Two torsion springs, one inside the other, close a car's throttle. If their coils touch they can catch, so we need a separator between them, 100,000 a year.

Measured from the shaft's axis, the inner spring's outside is at 14.2 mm with the throttle shut, and it shrinks as the throttle opens. The outer spring's inside is at 17.75 mm shut and 17.15 mm open. Measured up from the lever's face, the inner spring's straight leg crosses underneath with its top at 2.65 mm, and the body's flange hangs above at 20.1 mm. Nothing else is there to hold the part, and it may float and turn. Temperature runs from −40 to 120 °C, with engine vibration.

Since the part may float, it needs no fixing: a plain sleeve is trapped between the inner spring's leg and the body's flange. At 17 mm long it has about 0.4 mm of end play in the 17.45 mm there.

The tight side is the outer spring. I set the sleeve's largest radius at 16.9 mm, so about 0.25 mm remains when that spring has wound down to 17.15. The inside starts at 15.6 mm, 1.4 mm clear of the inner spring.

That leaves a wall of 1.3 mm at the foot and 0.9 mm at the top, tapered on both faces so it leaves the mould. The material is PA6-GF30: it stands the heat, and dry steel wire can slide on it.

The model, in CadQuery:

```python
"""Outer guide. z = 0 is its foot, which rests on the inner spring's leg, 2.65 mm above the lever's face."""

import cadquery as cq

OUTER_GUIDE = [(15.6, 0), (16.9, 0), (16.7, 17), (15.8, 17)]


def turned(*profile):
    """A profile of (r, z), revolved about Z."""
    return cq.Workplane("XZ").polyline(profile).close().revolve(360, (0, 0), (0, 1))


result = turned(*OUTER_GUIDE)
```
